A small aircraft's wing has thin formed plastic skins, 1.4 mm thick. Between the inner ribs and the fold joint the skins need one more support behind the main spar, 295 mm from the centre line.

- Heights of the skins' inner faces there, from the chord plane, by distance from the trailing edge on the centre line, which is the datum below too: at 60 mm, +6.4 and −7.1; at 113 mm, +14.1 and −12.0; at 166 mm, +20.3 and −13.9.
- The spar's rear face is 166 mm from the trailing edge.
- Everything is bonded, with 0.2 mm glue lines.
- A 2.5 mm servo lead and a 1.8 mm aerial cable cross the rib on a slant, about 111 to 115 mm from the trailing edge and 1 to 4 mm above the chord plane.
- Two per aircraft, 200 a year. Keep it light.

This rib only keeps two skins apart and in shape, so it needs a wide glue edge more than strength. Birch plywood 3 mm thick gives that edge at low weight, bonds well to plastic, and is laser-cut without tools.

The outline follows both skins less the 0.2 mm glue line. It runs from 60 mm ahead of the datum to 0.2 mm short of the spar. It butts against the spar, with no slot to weaken it.

One opening, 50 × 11 mm with rounded ends, lets both cables cross on the slant and saves weight. At its rear end, where the rib is shallowest, about 6 mm of wood remains above and below. The profile is flat and square-edged, so the same piece fits the left and right wing.

The model, in OpenSCAD:

```openscad
// Bay rib, lying flat: x is the distance ahead of the datum, y the height above the chord plane, z the thickness.
// The functions for the skins use the wing's own axes: x out along the span, y forward, z up.

$fn = 96;

eps = 0.01;
BOND = 0.2;  // glue line; a tough, elastic glue wherever plastic meets metal

SEAM = 0.09;  // half the glue line between the skins
ROOT_X = 426;
// x, trailing edge, leading edge, height, depth
BODY_LINES = [
    [0, 0, 568, 62, 52], [25, 0, 563, 61, 51], [50, 0, 547, 57, 47],
    [66, 5, 531, 53, 43], [83, 16, 508, 49, 38], [102, 26, 474, 44, 33],
    [118, 31, 440, 40, 29], [134, 34, 411, 37, 26], [156, 35, 384, 34, 22],
    [190, 35, 355, 30, 18], [233, 30, 328, 27, 15], [282, 22, 303, 24, 13],
    [353, 7, 268, 21.5, 10.5], [400, 1, 246, 20, 9.5], [ROOT_X, 0, 233, 19.5, 9]
];

PLY = 3;
BAY_RIB_X = 295;
FOLD_MID = 155;
FITTING_W = 22;
SPAR_Y = FOLD_MID + FITTING_W / 2;

REAR_Y = 60;
SKIN_U = [0.6, 0.95];  // the stretch of the section that spans the rib
SKIN_STEPS = 120;

// A rectangle between its edges, with round corners.
module pad(u0, u1, v0, v1, r) {
    offset(r = r)
        translate([u0 + r, v0 + r])
            square([u1 - u0 - 2 * r, v1 - v0 - 2 * r]);
}

function rate(table, j, i) =
    (table[j + 1][i] - table[j][i]) / (table[j + 1][0] - table[j][0]);

function slope(table, j, i) =
    j == 0 ? 0 :
    j == len(table) - 1 ? rate(table, j - 1, i) :
    let (a = rate(table, j - 1, i), b = rate(table, j, i))
    a * b > 0 ? 2 * a * b / (a + b) : 0;

// The row at x, on a curve through the rows that never overshoots them.
function between(table, x) =
    let (
        k = max([for (j = [0 : len(table) - 2]) if (table[j][0] <= x) j]),
        h = table[k + 1][0] - table[k][0],
        t = (x - table[k][0]) / h
    )
    [for (i = [1 : len(table[0]) - 1])
        (1 + 2 * t) * pow(1 - t, 2) * table[k][i]
        + t * pow(1 - t, 2) * h * slope(table, k, i)
        + t * t * (3 - 2 * t) * table[k + 1][i]
        + t * t * (t - 1) * h * slope(table, k + 1, i)];

// [y, z] on the inner face of the upper (side 1) or lower (-1) skin; u runs from the leading edge, 0, to the trailing edge, 1.
function inner_point(x, u, side) =
    let (
        row = between(BODY_LINES, x),
        rear = row[0], front = row[1], high = row[2], deep = row[3],
        s = u * u,
        // NACA four-digit thickness
        foil = 2.969 * u - 1.26 * s - 3.516 * pow(s, 2) + 2.843 * pow(s, 3) - 1.036 * pow(s, 4),
        // reflexed
        z = foil * (side > 0 ? high * (1 - s * s / 4)
                             : deep * (1 + s * s * min(1, x / ROOT_X + 0.4)))
    )
    [front + (rear - front) * s, side * (z + SEAM)];

// The same, set out from the inner face by out, within the section.
function skin_point(x, u, side, out) =
    let (
        p = inner_point(x, u, side),
        du = inner_point(x, u + 1e-4, side) - p,
        dx = inner_point(x + 0.05, u, side) - inner_point(x - 0.05, u, side),
        nx = du[0] * dx[1] - du[1] * dx[0],
        ny = 0.1 * du[1],
        nz = -0.1 * du[0],
        step = side * out * norm([nx, ny, nz]) / (ny * ny + nz * nz)
    )
    p + step * [ny, nz];

// The room between the skins at x.
module section(x, gap) {
    steps = [for (k = [0 : SKIN_STEPS]) SKIN_U[0] + (SKIN_U[1] - SKIN_U[0]) * k / SKIN_STEPS];
    polygon(concat(
        [for (u = steps) skin_point(x, u, 1, -gap)],
        [for (k = [SKIN_STEPS : -1 : 0]) skin_point(x, steps[k], -1, -gap)]
    ));
}

// What fits between the skins over the whole thickness of the rib, from y0 to y1.
module rib_outline(x0, x1, y0, y1, gap = BOND) {
    intersection() {
        section(x0, gap);
        section(x1, gap);
        translate([y0, -50])
            square([y1 - y0, 100]);
    }
}

difference() {
    linear_extrude(height = PLY)
        rib_outline(BAY_RIB_X, BAY_RIB_X + PLY, REAR_Y, SPAR_Y - BOND);
    translate([0, 0, -eps])
        linear_extrude(height = PLY + 2 * eps)
            pad(100, 150, -5, 6, 5);
}
```
